Copper dust and mica from a brushing machine fall through two openings in its table, which together cover an area 170 mm wide and 127 mm deep. A tray, 40 a year, catches them on a shelf 182 mm below the table's underside. It should hold at least 5 litres and is pulled out to the front by hand, through a door opening 664 mm wide and 135 mm high whose lower edge is level with the shelf. The shelf is free for 350 mm in width and 400 mm in depth around the openings, but cables cross 104 mm above it. Dust must not leak out at the corners.

The cables set the height. Walls of 95 mm pass 9 mm below them, and well within the door opening. The base is 260 x 280 mm, so it reaches at least 44 mm past the openings all round and catches dust that drifts as it falls. Inside, that makes about 257 x 277 x 93 mm, or 6.6 litres.

The tray is cut by laser from 1.52 mm galvanised sheet and folded up on four sides. The zinc is already on the sheet, so it needs no paint that chips would scratch. The walls end about 0.3 mm short of each other at the corners, and seam sealer closes the gaps and the fold reliefs. Nothing fastens the tray: it rests on the shelf and slides out. The hand that pulls it grips the rim of a wall, where the sharp edges that the laser leaves could cut fingers, so the rim is deburred by 0.3 mm on both sides.

CAD program (FreeCAD, mm):

```python
"""Chip tray. Its walls meet at the corners, which are closed with seam sealer.
Drawn upside down: the underside, which rests on the shelf, is z = 0, and the walls point to -z."""

import math

import FreeCAD as App
import Part
from FreeCAD import Vector

UP = (0, 0, 1)
LEFT = (-1, 0, 0)
RIGHT = (1, 0, 0)
FRONT = (0, -1, 0)
REAR = (0, 1, 0)
SIDES = (-1, 1)
THIN_SHEET = 1.52
SHEET_BREAK = 0.3  # deburring of cut edges that a hand meets
TRAY = (260, 280, 95)


def both(half):
    return (-half, half)


def block(xs, ys, zs):
    corner = Vector(min(xs), min(ys), min(zs))
    return Part.makeBox(abs(xs[1] - xs[0]), abs(ys[1] - ys[0]), abs(zs[1] - zs[0]), corner)


def pan(width, height, t, flanges):
    """A sheet with its outside on z = 0, folded towards -z at an inner radius of t; flanges gives the depth on each side that has one."""
    half = {LEFT: width / 2, RIGHT: width / 2, FRONT: height / 2, REAR: height / 2}
    flat = {side: half[side] - 2 * t * (side in flanges) for side in half}
    sheet = block((-flat[LEFT], flat[RIGHT]), (-flat[FRONT], flat[REAR]), (-t, 0))
    folds = []
    for side, depth in flanges.items():
        along = Vector(*side).cross(Vector(*UP))
        ahead, behind = (next(s for s in half if Vector(*s).dot(along) * sign > 0.5) for sign in (1, -1))
        start, end = (flat[s] - t * (s in flanges) for s in (behind, ahead))  # corner reliefs
        edge = half[side]

        def at(u, v):
            return Vector(*side) * u + Vector(*UP) * v - along * start

        bend = edge - 2 * t
        k = math.sqrt(0.5)
        section = Part.Wire([
            Part.makePolygon([at(bend, -t), at(edge - 3 * t, -t), at(edge - 3 * t, 0), at(bend, 0)]),
            Part.Arc(at(bend, 0), at(bend + 2 * t * k, -2 * t + 2 * t * k), at(edge, -2 * t)).toShape(),
            Part.makePolygon([at(edge, -2 * t), at(edge, -depth), at(edge - t, -depth), at(edge - t, -2 * t)]),
            Part.Arc(at(edge - t, -2 * t), at(bend + t * k, -2 * t + t * k), at(bend, -t)).toShape(),
        ])
        folds.append(Part.Face(section).extrude(along * (start + end)))
    return sheet.multiFuse(folds)


(x, y), t = (size / 2 for size in TRAY[:2]), THIN_SHEET
tray = pan(*TRAY[:2], t, dict.fromkeys((LEFT, RIGHT, FRONT, REAR), TRAY[2]))
walls = []
for s in SIDES:
    walls.append(block((s * (x - t), s * x), both(y - t - 0.2), (-TRAY[2], -3 * t)))
    walls.append(block(both(x - t - 0.2), (s * (y - t), s * y), (-TRAY[2], -3 * t)))
tray = tray.multiFuse(walls).removeSplitter()
rim = [e for e in tray.Edges if e.CenterOfMass.z < -TRAY[2] + 0.01]
tray = tray.makeChamfer(SHEET_BREAK, rim)  # the rim, by which the tray is pulled out

result = tray
Part.show(result)
```
